Under the sensor head of a pallet truck hangs a touch display, which users press with up to 50 N. Take the centre of its housing's rear face as datum, seen by the user. The housing is 212 x 200 x 42 mm and has four M5 screws at 93 mm to each side and 86 mm up and down. Inside, the panel has M4 threads on a 75 mm square, centred 12 mm low, and its screen ends 55 mm below the datum. The head's underside is a 3 mm steel sheet, 108 mm up, with two M5 screw holes 24 mm forward, at 60 mm left and 20 mm right, and a 12 mm cable hole between them, 22 mm forward. The screws come from above. Yearly need: 150.

The display needs a back and a way to hang, and one sheet bent once gives both. It is 3 mm DC01, laser cut. The back plate is 212 mm wide with 16 mm corners, so it closes the open rear of the housing and stays flush with its sides.

At the top a 120 mm wide strip runs on and bends forward over the housing, to lie flat against the head. A 50 N press at the screen's lower edge acts about 160 mm below the bend. That is 8 N m, or 44 MPa in a 120 x 3 mm section.

Two clinch nuts M5 under the strip take the screws from above, so one person can fit the display. A 12 mm hole continues the head's cable hole. The back plate has four 4.5 mm holes for the panel and four 5.5 mm holes for the housing. Panel and housing are thus fixed separately, and the plastic does not carry the panel.

CAD program (build123d, mm):

```python
"""Display hanger.

The origin is the centre of the housing's rear face. x runs to the user's right, y up and z forward, toward the user;
so the direction named BACK points up here, and UP points forward.
"""

from math import radians, sin, tan
from build123d import *

RIGHT = (1, 0, 0)
BACK = (0, 1, 0)
UP = (0, 0, 1)
DOWN = (0, 0, -1)
CUT = Mode.SUBTRACT


def at(point, z_dir=UP, x_dir=None):
    """A place with its z along z_dir. As a screw's seat, the shank points against z_dir."""
    return Plane(point, x_dir=x_dir or (BACK if abs(Vector(z_dir).X) > 0.01 else RIGHT), z_dir=z_dir).location


def grid_of(xs, ys, z, z_dir=UP):
    return [at((x, y, z), z_dir) for x in xs for y in ys]


CLEAR = {3: 3.4, 4: 4.5, 5: 5.5, 6: 6.6, 8: 9, 10: 11}  # ISO 273 medium
CLINCH = {4: (5.4, 7.9, 2), 5: (6.4, 8.7, 2), 6: (8.7, 11, 4)}
BEAM_T = 3
LEAD_HOLE_D = 12
DISPLAY_W, DISPLAY_H, DISPLAY_DEEP, SCREEN_DROP = 212, 200, 42, 12
DISPLAY_SEATS = grid_of((-93, 93), (-86, 86), DISPLAY_DEEP)
TOUCH_SEATS = grid_of((-37.5, 37.5), (-37.5 - SCREEN_DROP, 37.5 - SCREEN_DROP), -BEAM_T, DOWN)  # VESA 75
HANGER_SEATS = [at((x, DISPLAY_H / 2 + 8 + BEAM_T, 24), BACK) for x in (-60, 20)]
HANGER_WAY = at((-20, DISPLAY_H / 2 + 8 + BEAM_T, 22), BACK)


def side(x):
    return Plane.YZ.offset(x)


def level(z):
    return Plane.XY.offset(z)


def closed(turns, plane):
    """A face bounded by arcs (start, middle, end) and the lines between them."""
    with BuildSketch(plane) as sketch:
        with BuildLine():
            for (start, middle, end), (following, _, _) in zip(turns, turns[1:] + turns[:1]):
                if (end - start).length > 1e-6:
                    ThreePointArc(start, middle, end)
                if (following - end).length > 1e-6:
                    Line(end, following)
        make_face()
    return sketch.sketch


def outline(points, plane=Plane.XY):
    """A polygon; a third number rounds that corner."""
    corners, turns = [Vector(*p[:2]) for p in points], []
    for k, (point, c) in enumerate(zip(points, corners)):
        a, b = (corners[k - 1] - c).normalized(), (corners[(k + 1) % len(corners)] - c).normalized()
        r, half = point[2] if len(point) > 2 else 0, radians(a.get_angle(b)) / 2
        turns.append((c + a * (r / tan(half)), c + (a + b).normalized() * (r / sin(half) - r), c + b * (r / tan(half))) if r else (c, c, c))
    return closed(turns, plane)


def shifted(points, by, loop=False):
    """The line that runs by so much to the left of points."""
    corners = [Vector(*p[:2]) for p in points]
    normals = [Vector(a.Y - b.Y, b.X - a.X).normalized() for a, b in zip(corners, corners[1:] + corners[:1])]
    pairs = zip(normals[-1:] + normals[:-1], normals) if loop else zip(normals[:1] + normals[:-1], normals[:-1] + normals[-2:-1])
    return [tuple(c + (m + n) * (by / (1 + m.dot(n))))[:2] for c, (m, n) in zip(corners, pairs)]


def plate(points, t, plane=Plane.XY, mode=Mode.ADD):
    extrude(outline(points, plane), t, dir=plane.z_dir, mode=mode)


def oblong(xs, ys, r=0):
    return [(xs[0], ys[0], r), (xs[1], ys[0], r), (xs[1], ys[1], r), (xs[0], ys[1], r)]


def block(xs, ys, zs, r=0, mode=Mode.ADD):
    """A box between limits; one number is a width about the middle. r rounds its upright edges."""
    xs, ys, zs = [span if isinstance(span, tuple) else (-span / 2, span / 2) for span in (xs, ys, zs)]
    plate(oblong(xs, ys, r), zs[1] - zs[0], level(zs[0]), mode)


def folded(points, t, r, length, plane=Plane.XY):
    """Bent sheet: one face follows points, the metal lies to their left, r is the inside radius, or a list with one for each bend."""
    lefts = [(Vector(b) - Vector(a)).cross(Vector(c) - Vector(b)).Z > 0 for a, b, c in zip(points, points[1:], points[2:])]
    bends = list(zip(r if isinstance(r, list) else [r] * len(lefts), lefts))
    near = [(*p, radius) for p, radius in zip(points, [0, *[inside + t * left for inside, left in bends], 0])]
    far = [(*p, radius) for p, radius in zip(shifted(points, t), [0, *[inside + t * (not left) for inside, left in bends], 0])]
    plate(near + far[::-1], length, plane)


def rounds(d, zs, places=(Location(),), mode=Mode.ADD):
    with Locations(*places), Locations((0, 0, sum(zs) / 2)):
        Cylinder(d / 2, zs[1] - zs[0], mode=mode)


def drill(seats, d, deep):
    rounds(d, (-deep, 0), seats, CUT)


with BuildPart() as p:
    top = DISPLAY_H / 2 + 8
    block(DISPLAY_W, (-DISPLAY_H / 2, DISPLAY_H / 2 - 2), (-BEAM_T, 0), 16)
    folded([(0, -BEAM_T), (top, -BEAM_T), (top, 38)], BEAM_T, BEAM_T, 120, side(-80))
    drill(DISPLAY_SEATS, CLEAR[5], 50)
    drill(TOUCH_SEATS, CLEAR[4], BEAM_T)
    drill(HANGER_SEATS, CLINCH[5][0], 8)
    drill([HANGER_WAY], LEAD_HOLE_D, 8)

result = p.part
```
